This is the lever arm of the foot pedal that raises a scrubber's brush, and 2,000 a year are needed for a wet place near the floor. All distances run rearward from its upright 12 mm pivot pin: two lugs, 25.8 mm apart in height, hold it and reach 15 mm behind the pin, and the face that they stand on is 23 mm ahead. An M5 eye bolt crosses it at 107 mm for a spring that pulls it sideways into a latch, it passes a slotted plate at about 200 mm, and a steel riser for the foot pad joins its right flank between 235 and 280 mm. The foot presses down with 133 N at 455 mm, and the arm must also swing sideways by up to 10.5° from square to the lugs' face.

Bending by the foot sets the section, and the lugs set its height. A 25 mm square tube leaves 0.4 mm of play above and below. Its flat flank takes the riser's weld, and S235 welds and coats with it.

The largest moment is at the lugs' rear edge: 133 × 440 = 59 N·m. With a 2.5 mm wall and rounded corners the section modulus is about 1,420 mm³, so the stress there is 41 MPa. The pin's hole is worse. The arm tilts only 0.7° before the pin jams in its 12.1 mm hole and the lugs' 12.3 mm holes, but 1.5° before both lugs bear, so the pin takes the whole moment. Across its hole the modulus is about 800 mm³ and the stress 73 MPa, still under a third of S235's yield.

The tube is sawn 295 mm long, from 15 mm ahead of the pin to 280 mm behind it. At its full sideways swing, the front corner still clears the face ahead by 6 mm.

Two drilled holes finish it: 12.1 mm upright for the pin, and 5.5 mm across for the eye bolt. A powder coat of 0.06 to 0.08 mm on each side would close the pin's hole to under 12 mm, so silicone plugs keep it bare while the arm is coated. Waterproof grease, put in with the pin, guards the bare steel from the wet.

The model, in build123d:

```python
"""Pedal tube. x runs rearward from the pin's axis, and z up from the floor, 174 mm under the tube's middle."""

import math
from build123d import *

LIFT_Z = 174
PIN_D = 12
PEDAL_TUBE = 25
PEDAL_WALL = 2.5
PEDAL = (-15, 280)
PEDAL_EYE_X = 107


def outline(corners, grow=0.0):
    """A closed outline through corners (u, v) or (u, v, radius), grown by an even distance."""
    points = [Vector(c[0], c[1]) for c in corners]
    sense = math.copysign(1, sum(a.cross(b).Z for a, b in zip(points, points[1:] + points[:1])))
    bends = []
    for k, point in enumerate(points):
        come, go = (point - points[k - 1]).normalized(), (points[(k + 1) % len(points)] - point).normalized()
        turn = math.atan2(come.cross(go).Z, come.dot(go))
        out = Vector(come.Y + go.Y, -come.X - go.X) * (sense / (1 + come.dot(go)))
        tip = point + out * grow
        radius = (corners[k][2] if len(corners[k]) > 2 else 0) + grow * sense * math.copysign(1, turn)
        if radius < 0.05 or abs(turn) < 1e-4:
            bends.append((tip, None, tip))
            continue
        leg = radius * math.tan(abs(turn) / 2)
        bends.append((tip - come * leg, tip + (go - come).normalized() * radius * (1 / math.cos(turn / 2) - 1), tip + go * leg))
    edges = []
    for (start, middle, end), following in zip(bends, bends[1:] + bends[:1]):
        if middle is not None:
            edges.append(Edge.make_three_point_arc(start, middle, end))
        if (following[0] - end).length > 1e-5:
            edges.append(Edge.make_line(end, following[0]))
    return Face(Wire(edges))


def oblong(u, v, radius=0):
    """The corners of a rectangle that spans the ranges u and v."""
    return [(u[0], v[0], radius), (u[1], v[0], radius), (u[1], v[1], radius), (u[0], v[1], radius)]


def about(half, middle=0):
    return middle - half, middle + half


def plane_at(axis, level):
    """The sketch plane square to an axis. Its (u, v) are (y, z), (x, z) or (x, y)."""
    return {"x": Plane.YZ.offset(level), "y": Plane.XZ.offset(-level), "z": Plane.XY.offset(level)}[axis]


WAY = {"x": Vector(1, 0, 0), "y": Vector(0, 1, 0), "z": Vector(0, 0, 1)}


def rods(axis, span, d, places=((0, 0),), mode=Mode.ADD):
    """Extrudes circles at places (u, v) along an axis over a span."""
    discs = [plane_at(axis, span[0]) * Pos(*place) * Face(Wire.make_circle(d / 2)) for place in places]
    return extrude(discs, span[1] - span[0], dir=WAY[axis], mode=mode)


def holes(axis, span, d, places=((0, 0),)):
    return rods(axis, span, d, places, Mode.SUBTRACT)


def toward(point, way, spin=0):
    """A place whose z axis points that way."""
    turn = {"+z": (0, 0, 0), "-z": (180, 0, 0), "+x": (0, 90, 0), "-x": (0, -90, 0), "+y": (-90, 0, 0), "-y": (90, 0, 0)}[way]
    return Pos(*point) * Rot(*turn) * Rot(0, 0, spin)


def drilled(places, d, depth):
    """Holes that go down the z axis of each place."""
    extrude([place * Pos(0, 0, -depth) * Face(Wire.make_circle(d / 2)) for place in places], depth + 1, mode=Mode.SUBTRACT)


def square_tube(size, wall):
    """The section of a cold-formed square tube."""
    outer, inner = (outline(oblong(about(size / 2), about(size / 2), 1.5 * wall), -inset) for inset in (0, wall))
    return Face(outer.outer_wire(), [inner.outer_wire()])


CLEAR = {3: 3.4, 4: 4.5, 5: 5.5, 6: 6.6, 8: 9, 10: 11}
EYE_HOLE = toward((PEDAL_EYE_X, PEDAL_TUBE / 2, LIFT_Z), "+y")  # in the pedal

with BuildPart() as tube:
    extrude(plane_at("x", PEDAL[0]) * Pos(0, LIFT_Z) * square_tube(PEDAL_TUBE, PEDAL_WALL), PEDAL[1] - PEDAL[0], dir=WAY["x"])
    holes("z", about(PEDAL_TUBE, LIFT_Z), PIN_D + 0.1)  # plugged while the tube is coated
    drilled([EYE_HOLE], CLEAR[5], PEDAL_TUBE)

result = tube.part
```
